Set the outline and drilling of a toy helicopter's main circuit board. It lies level; x is aft from the mast, y across, mm.

It is held only by four pockets in the side walls, each 2.2 wide, 1.0 high and at least 2 deep, at x -24.5 and -12.2, with mouths at y ±7.1. The motor can starts at x -0.9; ahead there is room to x -38.

Through-hole parts hang underneath:
- infrared emitter at x -30: two 0.55 square leads, 2.54 apart across the board;
- slide switch at x -18.3: three 0.6 × 0.4 pins, pitch 2.5 across;
- upright micro-USB socket at x -12.2: two 0.3 × 1.0 legs, 7.15 apart; five 0.25 × 0.15 contacts, pitch 0.65 across, alternately at -0.22 and +0.78 in x.

Plugging in pushes the socket up with 35 N. Make 500,000 a year.

The plug's push decides the outline. With no screws, it has to leave through ears that stand in the pockets, so the rear pair lies in line with the socket and takes 17.5 N a side.

Each ear is 2 mm wide and 1.2 mm long. On 0.8 mm FR4 the force acts about 0.65 mm from the ear's root, which gives 17.5 × 0.65 / 0.213 = 53 MPa. Across the board, 17.5 × 4.1 N·mm on some 8 mm of width gives about 84 MPa. FR4 bears both. That thickness also leaves 0.2 mm in the pocket.

The board is 14 mm wide, just inside the pockets' mouths, and 32 mm long, from x -34 to -2. It ends about 1 mm short of the motor.

Holes are drilled to pass each lead's diagonal: 0.9 mm for emitter and switch, 1.35 mm for the socket's legs and 0.44 mm for its contacts. The blank is etched, drilled and routed like any small board.

Without relief, though, the ears would not seat once routed. No router cuts their inner corners sharp, and even a 1 mm cutter leaves a 0.5 mm radius there. At the pocket's mouth, 0.1 mm out from the board's edge, that would add 0.2 mm to each side of the ear, where the pocket has 0.1 mm to spare. So there is a notch 0.5 mm deep on both sides of each ear, cut by the 1 mm router with its centre on the edge line. If a pocket's rim is narrower than the notch, it can slip 0.3 mm in; the ear across the board then still stands 0.7 mm in its own pocket. Reckoned from the notch's floor, with the board slipped that far, this ear sees at most 17.5 × 1.35 / 0.213 = 111 MPa, which FR4 bears too.

The part in CadQuery (millimetres):

```python
"""Board."""

import cadquery as cq

USB_X = -12.2  # the charging socket stands between the board's rear ears, which take the plug's push
LUG_X = (-24.5, USB_X)
EAR_W = 2
EAR_L = 1.2
ROUTER_D = 1  # its notches beside the ears leave no radius where an ear enters its pocket
BOARD_FROM = -34
BOARD_TO = -2
BOARD_W = 14
BOARD_T = 0.8
EMITTER_X = -30
EMITTER_PITCH = 2.54
LEAD_HOLE = 0.9
SWITCH_X = -18.3
SWITCH_PITCH = 2.5
USB_LEGS = 7.15
USB_LEG_HOLE = 1.35
USB_PITCH, USB_ROWS, USB_HOLE = 0.65, (-0.22, 0.78), 0.44


def board_holes():
    """x, y and diameter of the holes for emitter, switch and charging socket."""
    return ([(EMITTER_X, way * EMITTER_PITCH / 2, LEAD_HOLE) for way in (1, -1)] + [(SWITCH_X, k * SWITCH_PITCH, LEAD_HOLE) for k in (-1, 0, 1)]
            + [(USB_X, way * USB_LEGS / 2, USB_LEG_HOLE) for way in (1, -1)] + [(USB_X + USB_ROWS[k % 2], k * USB_PITCH, USB_HOLE) for k in range(-2, 3)])


board = (
    cq.Workplane("XY")
    .box(BOARD_TO - BOARD_FROM, BOARD_W, BOARD_T, centered=(False, True, False))
    .translate((BOARD_FROM, 0, 0))
    .edges("|Z and <X").fillet(2)
    .edges("|Z and >X").fillet(1)
)

# each strip across the board makes a pair of ears
for x in LUG_X:
    ears = (
        cq.Workplane("XY")
        .center(x, 0)
        .rect(EAR_W, BOARD_W + 2 * EAR_L)
        .extrude(BOARD_T)
        .edges("|Z").fillet(0.4)
    )
    board = board.union(ears)

# notches beside the ears, centred on the board's edge
notches = (
    cq.Workplane("XY")
    .pushPoints([(x + way * (EAR_W + ROUTER_D) / 2, side * BOARD_W / 2) for x in LUG_X for way in (1, -1) for side in (1, -1)])
    .circle(ROUTER_D / 2)
    .extrude(BOARD_T)
)
board = board.cut(notches)

for x, y, d in board_holes():
    board = board.cut(cq.Workplane("XY").center(x, y).circle(d / 2).extrude(BOARD_T))

result = board
```
